- Turns a hand knob's 300° into 30 mm of lift for a mower's cutting unit.
- Datum: knob axis, z 0 at the underside of the housing's roof; up positive, mm.
- Roof: collar bore 20.2 at z 2.5, opening to 20.4 at z 14. Rain must not pass; O-ring 16.5 × 2.
- Knob: rests on the collar at z 14; socket 20 across with flats 16 apart, 7 deep; one 3.5 screw from above.
- Nut on the cutting unit: three nylon lips, 120° apart and 86° long, 36 lead. They reach in to radius 23.9, with 30° flanks, 2.8 thick at radius 25. Their middles travel from −39.5 to −9.5.
- The nut's wall lies at radius 26.9; the motor below rises to −64.
- Loads: 6 N down, 78 N up if the mower drops on its disc.
- 30,000 a year.

The lead is 36 mm, and three evenly spaced lips need a multiple of three starts. I take six, 6 mm apart, which makes the drum's teeth as thick as the lips. Acetal slides on nylon without grease, and moulding forms the thread at no extra step.

Two mould halves can't release a full round thread, so the drum has flats, 42 mm apart, along the parting. At the crest each interrupts the thread for about 75°; the lips are 86° long, so none can lie wholly within a flat.

The core is 47 mm across and the crests 53, which leaves 0.4 mm to the nut's wall. The threaded body runs from z −50 to just below the roof, where 0.3 mm is left as end play.

Above, a 20 mm neck passes the collar. Its groove, 17 mm across at z 7, squeezes the O-ring by about 18%. Flats 16 mm apart drive the knob. The screw's hole is blind, since it starts outside the seal and would otherwise let water in.

The body is hollow from below, to keep the walls even.

The part in FreeCAD (millimetres):

```python
"""Height drum. It has two flats where the mould parts. Here z is the height over the ground: the brief's z 0, the roof's underside, lies at 180."""

import math
import FreeCAD as App
import Part
from FreeCAD import Vector

WALL = 3
THIN = 2.5
RIB = 2
DRAFT, FINE_DRAFT = 1, 0.6
MID = (3.5, 2.7, 3.9, 7.5)
CONSOLE_Z = 183
CUT_HEIGHT = 35
CUP_TOP = 113
DRUM_R, THREAD_H, THREAD_LEAD, THREAD_STARTS, THREAD_PLAY, DRUM_Z = 23.5, 3, 36, 6, 0.2, 130
NUT_LUG_Z = 7.5
NECK_D = 20
NECK_FLATS = 16
KNOB_Z = 194
KNOB_HUB_H = 7
ORING_Z = 187

ORIGIN, UP = Vector(0, 0, 0), Vector(0, 0, 1)


def lean(height, angle=DRAFT):
    return abs(height) * math.tan(math.radians(angle))


def peg(d, tip, root, angle=FINE_DRAFT):
    """Round bosses or holes along z: d across at the tip, growing toward the root."""
    wide, low = d / 2 + lean(root - tip, angle), min(tip, root)
    r0, r1 = (wide, d / 2) if root < tip else (d / 2, wide)
    return Part.makeCone(r0, r1, abs(tip - root), Vector(0, 0, low))


def pad(x0, x1, y0, y1, tip, root, angle=DRAFT):
    """A block or pocket: these sizes at the tip, growing toward the root."""
    sections = []
    for z, more in ((tip, 0), (root, lean(root - tip, angle))):
        corners = [(x0 - more, y0 - more), (x1 + more, y0 - more), (x1 + more, y1 + more), (x0 - more, y1 + more)]
        sections.append(Part.makePolygon([Vector(x, y, z) for x, y in corners + corners[:1]]))
    return Part.makeLoft(sections, True, True)


def turned(points):
    """A profile of r, z revolved about an upright axis."""
    profile = Part.makePolygon([Vector(r, 0, z) for r, z in points + points[:1]])
    return Part.Face(profile).revolve(ORIGIN, UP, 360)


def thread_piece(profile, angle):
    """A profile of r, z swept over that angle of the height thread, centred on +x."""
    rise = THREAD_LEAD * angle / 360
    path = Part.Wire(Part.makeHelix(THREAD_LEAD, rise, DRUM_R))
    section = Part.makePolygon([Vector(r, 0, z) for r, z in profile + profile[:1]])
    piece = path.makePipeShell([section], True, True)
    return piece.rotated(ORIGIN, UP, -angle / 2).translated(Vector(0, 0, -rise / 2))


def tooth(r):
    """Half the width of the drum's thread at radius r; its flanks lean 30 degrees."""
    return THREAD_LEAD / THREAD_STARTS / 4 + (DRUM_R + THREAD_H / 2 - r) * math.tan(math.radians(30)) - THREAD_PLAY / 2


DRUM_TOP, DRUM_FLAT, KEY_TOP, KNOB_HOLE = CONSOLE_Z - WALL - 0.3, 21, KNOB_Z + KNOB_HUB_H, 10.8

pitch, top = THREAD_LEAD / THREAD_STARTS, DRUM_TOP
root, crest, neck, key = DRUM_R - 0.4, DRUM_R + THREAD_H, NECK_D / 2, KEY_TOP

# the barrel's seam lies on +y, where the flat takes it away
barrel = turned([(0, DRUM_Z), (DRUM_R, DRUM_Z), (DRUM_R, top - 0.3), (neck, top), (0, top)]).rotated(ORIGIN, UP, 90)
stem = turned([(0, top), (neck, top), (neck, ORING_Z - 1.45), (neck - 1.5, ORING_Z - 1.35), (neck - 1.5, ORING_Z + 1.35),
               (neck, ORING_Z + 1.45), (neck, key - 0.5), (neck - 0.5, key), (0, key)])

turn = thread_piece([(root, -tooth(root)), (crest, -tooth(crest)), (crest, tooth(crest)), (root, tooth(root))], 150)
first = CUT_HEIGHT + CUP_TOP + NUT_LUG_Z - 2.5 * pitch
threads = []
for k in range(6):
    for angle in (0, 180):
        threads.append(turn.rotated(ORIGIN, UP, angle).translated(Vector(0, 0, first + k * pitch)))
drum = barrel.fuse(stem).multiFuse(threads)

edge = DRUM_FLAT - lean(30)
outline = [(0, -DRUM_FLAT), (30, -edge), (30, edge), (0, DRUM_FLAT), (-30, edge), (-30, -edge), (0, -DRUM_FLAT)]
flats = Part.Face(Part.makePolygon([Vector(x, y, 0) for x, y in outline])).extrude(Vector(0, 0, key + 1))
drum = drum.common(flats)

for x in (NECK_FLATS / 2, -12):
    drum = drum.cut(Part.makeBox(12 - NECK_FLATS / 2, 24, key - KNOB_Z, Vector(x, -12, KNOB_Z)))

hollow = peg(2 * (DRUM_R - THIN) - 0.6, top - THIN, DRUM_Z).rotated(ORIGIN, UP, 90)
hollow = hollow.common(pad(-30, 30, WALL - DRUM_FLAT, DRUM_FLAT - WALL, top - THIN, DRUM_Z, FINE_DRAFT))
hollow = hollow.fuse(peg(11.6, key - THIN, top - THIN))
hollow = hollow.cut(peg(6.4, key - KNOB_HOLE - RIB, key))
drum = drum.cut(hollow)

drum = drum.cut(Part.makeCylinder(MID[1] / 2, KNOB_HOLE, Vector(0, 0, key - KNOB_HOLE)))  # blind, since it starts outside the seal

result = drum.removeSplitter()
Part.show(result)
```
